- Quiets the air that a small fan blows out of a robot vacuum cleaner's rear wall.
- The wall is curved, with an inner radius of 155 mm. It has eleven upright slots, 3 mm wide, in a field 83 mm wide and 24 mm high, centred 44 mm above the floor.
- Clear wall height: from 26 to 63 mm above the floor. Clear depth behind the wall: 7 mm.
- Flow: 4.5 l/s of filtered air through 770 mm² of slots; the fan can spare little pressure.
- No load but its own weight and the air. Indoors.
- It goes in from the inside, before the wall is fitted to the robot.
- Yearly need: 50,000.

Air leaves the slots at 0.0045 / 0.00077 = 5.8 m/s, so a dense sheet would cost suction. I use open-cell foam with about 20 pores to the inch. It breaks up the eddies that would hiss at the slots, hides the inside and still lets the air through. The fan's own sound passes it almost unweakened: loudspeaker grilles are made of such thin, coarse foam for that very reason. How much it quiets the hiss, and how much pressure it takes, is to be tested.

The strip is 4 mm thick, which leaves 3 mm of free depth behind it for air to spread to all the slots. It is about 90 mm long and 30 mm high. That covers the whole field and leaves a margin of at least 3 mm all round for adhesive, clear of the slots.

A plain rectangle is die-cut flat from sheet with hardly any waste. Foam this thin bends to the 155 mm radius by hand as it is stuck on, so it needs no moulded curve.

The model, in CadQuery:

```python
"""Exhaust foam. The origin is at one end of the face that sticks to the wall, at half its height, 44 mm above the floor. In the robot, y points up."""

import cadquery as cq

MUFFLER_R, MUFFLER_SPAN, MUFFLER_H = 154.8, 34, 30
FOAM_T = 4

# open-cell, 20 pores an inch; it runs from the origin toward +x and curves toward +z, as it lies against the wall
foam = (
    cq.Workplane("YZ")
    .moveTo(0, FOAM_T / 2)
    .rect(MUFFLER_H, FOAM_T)
    .revolve(MUFFLER_SPAN, (0, MUFFLER_R, 0), (-1, MUFFLER_R, 0))
)

result = foam
```
